**Catch under a centrifuge's lid**

- The lid's hinge is 248 mm behind this part. Its front edge is 263 mm from the hinge and must withstand a 50 N tug.
- Datum: y = 0 at the middle of the latch, positive toward the hinge; z from the bench, lid shut; x across.
- A keeper plate, z = 99.5 to 103, is screwed under the lid from below and must trap the part.
- Above it the lid slopes: its outer face is at z = 103 for y = -6 and z = 108 for y = 0. The wall there is 2.5 to 3.5 mm thick.
- The part dips through a slot in the deck, 2.4 mm wide in x and 14.8 mm long in y.
- A hook 1.5 mm thick swings in sideways at y = 0. Its catching edge is at z = 81.7, and it is 4.6 mm high where it passes the part.
- At z = 77 the part presses down a sprung button at y = -4.4 and a switch's lever at y = 3.3.
- Spilt samples and 70% ethanol reach it.
- Quantity: 3,000 a year.

A tug of 50 N at the lid's edge becomes 50 x 263 / 248 = 53 N at the hook. A flat plate of 2 mm stainless 304 carries that and passes the slot with 0.2 mm each side. It is laser-cut, tumbled and passivated, so it needs no press tool and no coating that the hook could wear through.

The 12 mm wide shank meets both button and lever. Its eye, 6 x 7.5 mm, gives the hook room on all sides, and 4 mm of steel remains below it. The lower edge is at z = 81, so the lid can rise 0.7 mm before the hook holds it.

The head rests on the keeper at the rear only, over about 6 mm, because the lid slopes down close in front. Its front edge is cut back along that slope. If it bears only on its tip, its narrowest section, 3.75 mm deep, sees 53 x 7.7 / 4.7 mm³ = 87 MPa, under half of yield. The straight shank lets the keeper slide on from below. The tip's corners are rounded by 0.5 mm to enter the slot.

The part in FreeCAD (millimetres):

```python
"""Striker. Flat: x runs along the product's y, but the middle of the latch is at x = -122, not 0; y is the product's z."""

import FreeCAD as App
import Part
from FreeCAD import Vector

KEEPER_Z, KEEPER_T = 99.5, 3.5
LOCK_Y = -122
STRIKER_W, STRIKER_T, STRIKER_TIP = 12, 2, 77
EYE_Z = 81
EYE_W = 6
EYE_H = 7.5


def striker_head(play=0.0):
    """Side view of the striker's head, which lies on the keeper."""
    seat = KEEPER_Z + KEEPER_T
    return [(LOCK_Y + 12.5 + play, seat), (LOCK_Y + 12.5 + play, seat + 6 + play), (LOCK_Y + 7.5, seat + 6 + play), (LOCK_Y - play, seat)]


def upright_edges(shape):
    """Edges that run through the striker's thickness."""
    return [e for e in shape.Edges if abs(e.CenterOfMass.z - STRIKER_T / 2) < 1e-4]


head, front, back = striker_head(), LOCK_Y - STRIKER_W / 2, LOCK_Y + STRIKER_W / 2
outline = head + [(front, head[0][1] - STRIKER_W / 2), (front, STRIKER_TIP), (back, STRIKER_TIP), (back, head[0][1])]
flat = Part.Face(Part.makePolygon([Vector(x, y, 0) for x, y in outline + outline[:1]]))
striker = flat.extrude(Vector(0, 0, STRIKER_T))
striker = striker.makeFillet(0.5, [e for e in upright_edges(striker) if abs(e.CenterOfMass.y - STRIKER_TIP) < 1e-4])

eye = Part.makeBox(EYE_W, EYE_H, STRIKER_T, Vector(LOCK_Y - EYE_W / 2, EYE_Z, 0))
eye = eye.makeFillet(0.5, upright_edges(eye))
striker = striker.cut(eye)

result = striker
Part.show(result)
```
